- Closes the underside of a small servo and backs its circuit board, on which motor and sensor rest.
- Needed: 30,000 a year. Dust and dew outside.
- Datum: centre of the footprint, underside; x toward the lead, z up.
- Case section above: outline 23.2 × 9.1, joint at z 7.0. Its lips reach 1.0 below the joint, 7.76 over both.
- Motor, 8.0 across, at x -6.8, down to z 2.8.
- Board 21 × 7.4 × 0.8, its -x end a half round of radius 3.7, its two +x corners cut off by 2.1 at 45°; underside at z 1.9, parts and 0.4 solder tails below it. Fins press on its long edges from above, x 3.4 to 8.6. On each fin a peg 1.0 across, at x 7.0, y ±3.7, its outer side cut flat at y ±3.84, passes through a 1.1 notch in the board's edge down to z 1.3.
- Four screws from below at x ±10.55, y ±3.5: shank 1.0, head 1.8 × 0.45, not to stand proud.
- Flat lead, three cores of 1.1, leaves at the +x end level with the board's top, z 2.7; a tongue 3.45 wide comes down on it.

The cover has to hold the board at one height and still leave room for the parts under it. Two shelves below the fins and four corner ledges round the screws rise to 1.9 mm; between them the floor is 0.6 mm thick, which leaves 1.3 mm of free height.

Beside the motor the wall is 0.46 mm, so the material is unfilled PA6. Injection moulding suits the shape: every inside feature draws upward, with the mould parted at the rim and at least 0.5° of draft.

Corner recesses 2.1 mm square and 0.5 mm deep sink the 0.45 mm screw heads. The screw holes are 1.1 mm and widen upward. A notch 3.6 mm wide is open at the rim, so the lead is laid in instead of threaded. Its sill is level with the board, so the tongue clamps the lead flat on both.

The model, in FreeCAD:

```python
"""Bottom cover."""

import math
import FreeCAD as App
import Part
from FreeCAD import Vector

LENGTH = 23.2
WIDTH = 9.1
CORNER_R = 0.5
DRAFT = 0.5
LOWER_SEAM = 7.0
RECESS, RECESS_DEEP = 2.1, 0.5
NOTCH_WIDTH = 3.6
WALL = 0.7
COVER_WALL = 0.6
INSIDE_R = 0.15
COVER_HALF = WIDTH / 2 - COVER_WALL
ROOM_END = 10.75
DECK, DECK_THICK = 15.8, 1.0  # top of the gear deck
DECK_UNDER = DECK - DECK_THICK
BOSS_R = 1.1
LEDGE_R = 2.0
FIN_FROM = 3.4
SHELF_TO = 6.0
PEG_NOTCH = 1.1
SCREW_HEAD_D = 1.8
SCREW_HOLE = 1.1
SCREWS = [(sx * 10.55, sy * 3.5) for sx in (-1, 1) for sy in (-1, 1)]
STAGES = [(0.2, 10, 32, 0.5), (0.2, 11, 35, 0.5), (0.2, 11, 35, 0.8), (0.2, 11, 35, 1.5), (0.25, 11, 29, 2.5)]
CENTRES = [module * (pinion + wheel) / 2 for module, pinion, wheel, _ in STAGES]
OUTPUT_X = 7.0
PIN_B_X = OUTPUT_X - CENTRES[4]
PIN_A_X = PIN_B_X - CENTRES[1]
MOTOR_X = PIN_A_X - CENTRES[0]
MOTOR_LENGTH = 12.0
MOTOR_POCKET = 8.18
FILM_THICK = 0.1
BOARD_THICK = 0.8
BOARD_HALF = 3.7
BOARD_TOP = DECK_UNDER - MOTOR_LENGTH - FILM_THICK
BOARD_Z = BOARD_TOP - BOARD_THICK


def lean(height, angle=DRAFT):
    """How far a drafted side moves over a height."""
    return height * math.tan(math.radians(angle))


def rounded(x, y, length, width, r):
    """The corner arcs of a rounded rectangle centred on x, y."""
    return [
        (x + sx * (length / 2 - r), y + sy * (width / 2 - r), r, a, a + 90)
        for sx, sy, a in [(1, 1, 0), (-1, 1, 90), (-1, -1, 180), (1, -1, 270)]
    ]


def drafted(arcs, start, to, angle=DRAFT, radius=0):
    """A solid from one height to another, whose sides lean in on the way; radius rounds the edges at its end.

    The outline runs counterclockwise through tangent arcs (x, y, radius, from angle, to angle), joined by lines.
    Hollow arcs have falling angles.
    """

    def ring(z, inset):
        points = []
        for x, y, r, a, b in arcs:
            r -= math.copysign(inset, b - a)
            turns = [math.radians(t) for t in (a, (a + b) / 2, b)]
            points.append([Vector(x + r * math.cos(t), y + r * math.sin(t), z) for t in turns])
        return points

    first, last = ring(start, 0), ring(to, lean(abs(to - start), angle))
    faces = []
    for points in (first, last):
        edges = []
        for i, (p, q, r) in enumerate(points):
            before = points[i - 1][2]
            if before.distanceToPoint(p) > 1e-6:
                edges.append(Part.LineSegment(before, p).toShape())
            edges.append(Part.Arc(p, q, r).toShape())
        faces.append(Part.Face(Part.Wire(edges)))
    for i, (x, y, _, a, b) in enumerate(arcs):
        p, q = first[i - 1][2], first[i][0]
        if p.distanceToPoint(q) > 1e-6:
            faces.append(Part.Face(Part.makePolygon([p, q, last[i][0], last[i - 1][2], p])))
        low = 0 if b > a else 2
        side = Part.LineSegment(first[i][low], last[i][low]).toShape()
        faces.extend(side.revolve(Vector(x, y, 0), Vector(0, 0, 1), abs(b - a)).Faces)
    solid = Part.makeSolid(Part.makeShell(faces))
    if radius:
        solid = solid.makeFillet(radius, [e for e in solid.Edges if abs(e.CenterOfMass.z - to) < 0.01])
    return solid


cover = drafted(rounded(0, 0, LENGTH, WIDTH, CORNER_R), LOWER_SEAM, 0)

# Room for the board and the motor's lower end
r = 2 * INSIDE_R
boss_corner = BOSS_R - 0.2
screw_x, screw_y = SCREWS[-1]
boss_x, boss_y = screw_x - BOSS_R, screw_y - BOSS_R
pocket_r = MOTOR_POCKET / 2
blend_y = COVER_HALF + r
blend_x = math.sqrt((pocket_r + r) ** 2 - blend_y**2)
blend_angle = math.degrees(math.atan2(blend_y, blend_x))
half = [
    (ROOM_END - r, boss_y - r, r, 0, 90),
    (boss_x + boss_corner, boss_y + boss_corner, boss_corner, 270, 180),
    (boss_x - r, COVER_HALF - r, r, 0, 90),
    (MOTOR_X + blend_x, blend_y, r, 270, 180 + blend_angle),
]
other_half = [(x, -y, radius, -b, -a) for x, y, radius, a, b in reversed(half)]
pocket = (MOTOR_X, 0, pocket_r, blend_angle, 360 - blend_angle)
inside = drafted(half + [pocket] + other_half, LOWER_SEAM, COVER_WALL, radius=INSIDE_R)
cover = cover.cut(inside)

# Shelves and corner ledges that carry the board, and with it motor and potentiometer
ledge_height = BOARD_Z - COVER_WALL
ledge_lean = lean(ledge_height, 2)
shelf_y = BOARD_HALF - PEG_NOTCH / 2
ledge_length, ledge_width = LENGTH - WALL, WIDTH - WALL
sections = []
for z, inset in [(COVER_WALL, 0), (BOARD_Z, ledge_lean)]:
    x0, x1 = FIN_FROM + inset, SHELF_TO - inset
    y0, y1 = shelf_y + inset, ledge_width / 2 - inset
    sections.append(
        Part.makePolygon([Vector(x0, y0, z), Vector(x1, y0, z), Vector(x1, y1, z), Vector(x0, y1, z), Vector(x0, y0, z)])
    )
shelf = Part.makeLoft(sections, True, True)
ledges = [shelf, shelf.mirror(Vector(0, 0, 0), Vector(0, 1, 0))]
limits = Part.makeBox(
    ledge_length, ledge_width, ledge_height, Vector(-ledge_length / 2, -ledge_width / 2, COVER_WALL)
)
for x, y in SCREWS:
    ledge = Part.makeCone(LEDGE_R, LEDGE_R - ledge_lean, ledge_height, Vector(x, y, COVER_WALL))
    ledges.append(ledge.common(limits))
cover = cover.multiFuse(ledges).removeSplitter()

# Recesses for the screw heads
for sx in (-1, 1):
    for sy in (-1, 1):
        corner = rounded(sx * LENGTH / 2, sy * WIDTH / 2, 2 * RECESS, 2 * RECESS, SCREW_HEAD_D / 2)
        cover = cover.cut(drafted(corner, 0, RECESS_DEEP, 2))
hole_height = LOWER_SEAM - RECESS_DEEP
for x, y in SCREWS:
    hole = Part.makeCone(
        SCREW_HOLE / 2, SCREW_HOLE / 2 + lean(hole_height), hole_height, Vector(x, y, RECESS_DEEP)
    )
    cover = cover.cut(hole)

# Notch for the lead; its sill is level with the board
notch_from, notch_to = ROOM_END - 1, LENGTH / 2 + 1
top_half = NOTCH_WIDTH / 2
sill_half = top_half - lean(LOWER_SEAM - BOARD_TOP, 1)
notch = Part.Face(
    Part.makePolygon(
        [
            Vector(notch_from, -top_half, LOWER_SEAM),
            Vector(notch_from, -sill_half, BOARD_TOP),
            Vector(notch_from, sill_half, BOARD_TOP),
            Vector(notch_from, top_half, LOWER_SEAM),
            Vector(notch_from, -top_half, LOWER_SEAM),
        ]
    )
).extrude(Vector(notch_to - notch_from, 0, 0))
cover = cover.cut(notch).removeSplitter()

result = cover
Part.show(result)
```
